The swinging part of a microrobot's wing is a membrane a few thousandths of a millimetre thick that needs a stiff skeleton; two of these frames, one on each side, hold it taut. The wing is 14 mm long and may reach 6.5 mm below its pitch axis, and the 0.025 mm hinge film it hangs on must stay free down to 0.3 mm below the axis. It beats at 330 Hz and carries 2 to 3 mN of lift, while its own inertia loads the drive linkage far more than the air does, so each tenth of a milligram counts. Eighty frames are needed a year.

Inertia is the main load, so I put material only along lines. The frame is 0.08 mm carbon laminate. An upper bar, 0.15 mm deep, lies from 0.30 to 0.45 mm below the axis, leaves the hinge film free and runs the full 14 mm.

Two ribs, 0.13 mm wide, leave it at 3.5 and 9.7 mm and slant outward at 45 degrees to the trailing edge. A third forms the root edge: 0.35 mm wide where it leaves the bar, and then as narrow as the others. The laminate's outer plies follow the bar and its middle ply follows the ribs, so each has fibres along its length, except the wide top of the root edge, which runs straight down; cross-plied sheet would leave the slanting ribs to the resin. The root corner has 0.4 mm radii, the ribs 0.12, and a 0.4 mm gusset stiffens the tip.

Both frames are pressed with film and membrane as whole sheets, and a laser cuts the finished wing free, trimming the ribs at its edge.

The model, in build123d:

```python
"""Wing frame."""

import math
from build123d import *

SKIN = 0.08                     # 70 micron carbon with its sheet adhesive
CORNER = 0.08                   # an inside corner as the laser beam leaves it; the ribs' corners are 1.5 times this
WING_L = 14
SPAR_W, WING_RIB_W, RIB_ANGLE = 0.15, 0.13, 45
HINGE_GAP = 0.6
SPAR_UNDER = HINGE_GAP / 2
SPAR_TOP = SPAR_UNDER + SPAR_W
ROOT_KNEE = (0.1, -2)
WING_RIBS = [(3.5, 7.3), (9.7, 4.1)]    # where each leaves the spar, and its length
ROOT_RIB_L, ROOT_RIB_W, ROOT_FILLET = 4.7, 0.35, 0.4
TIP_GUSSET = 0.4
WING_BELLY = (6.5, -5.9)
FROM_LEFT = (Align.MIN, Align.CENTER)


def slanted(start, length, angle):
    return (start[0] + length * math.cos(math.radians(angle)), start[1] + length * math.sin(math.radians(angle)))


def near(sketch, *points):
    """The corners of a sketch that lie nearest to these points."""
    return [sketch.vertices().sort_by_distance((*point, 0))[0] for point in points]


def membrane_outline():
    root_tip = slanted(ROOT_KNEE, ROOT_RIB_L, -RIB_ANGLE)
    mid_tip, outer_tip = (slanted((x, -SPAR_TOP + SPAR_W / 2), length, -RIB_ANGLE) for x, length in WING_RIBS)
    with BuildSketch(mode=Mode.PRIVATE) as outline:
        with BuildLine():
            Polyline((WING_L, -SPAR_TOP), (WING_L, -SPAR_UNDER), (0, -SPAR_UNDER), (0, -SPAR_TOP), ROOT_KNEE, root_tip)
            belly = ThreePointArc(root_tip, WING_BELLY, mid_tip)
            flank = TangentArc(mid_tip, outer_tip, tangent=belly % 1)
            TangentArc(outer_tip, (WING_L, -SPAR_TOP), tangent=flank % 1)
        make_face()
    return outline.sketch


def rib_outline():
    """The spar, which is the frame's upper bar, with its ribs, which run on past the wing's edge into the sheet until the wing is cut free."""
    root_tip = slanted(ROOT_KNEE, WING_L, -RIB_ANGLE)
    inner_tip = slanted(root_tip, WING_RIB_W, 90 - RIB_ANGLE)
    inner_knee = slanted(inner_tip, (inner_tip[0] - ROOT_RIB_W) / math.cos(math.radians(RIB_ANGLE)), 180 - RIB_ANGLE)
    with BuildSketch(mode=Mode.PRIVATE) as outline:
        with Locations((0, -SPAR_TOP + SPAR_W / 2)):
            Rectangle(WING_L, SPAR_W, align=FROM_LEFT)
        Polygon((0, -SPAR_TOP), ROOT_KNEE, root_tip, inner_tip, inner_knee, (ROOT_RIB_W, -SPAR_TOP), align=None)
        Polygon((WING_L - TIP_GUSSET, -SPAR_TOP), (WING_L, -SPAR_TOP - TIP_GUSSET), (WING_L, -SPAR_TOP), align=None)
        for x, _ in WING_RIBS:
            with Locations(Location((x, -SPAR_TOP + SPAR_W / 2), -RIB_ANGLE)):
                Rectangle(WING_L, WING_RIB_W, align=FROM_LEFT)
        fillet(near(outline, (ROOT_RIB_W, -SPAR_TOP), inner_knee, (WING_L - TIP_GUSSET, -SPAR_TOP)), ROOT_FILLET)
        fillet(near(outline, *((x + way * WING_RIB_W + SPAR_W / 2, -SPAR_TOP) for x, _ in WING_RIBS for way in (-1, 1))), 1.5 * CORNER)
    return outline.sketch


with BuildPart() as part:
    with BuildSketch():
        add(rib_outline())
        add(membrane_outline(), mode=Mode.INTERSECT)
    extrude(amount=SKIN)

result = part.part
```
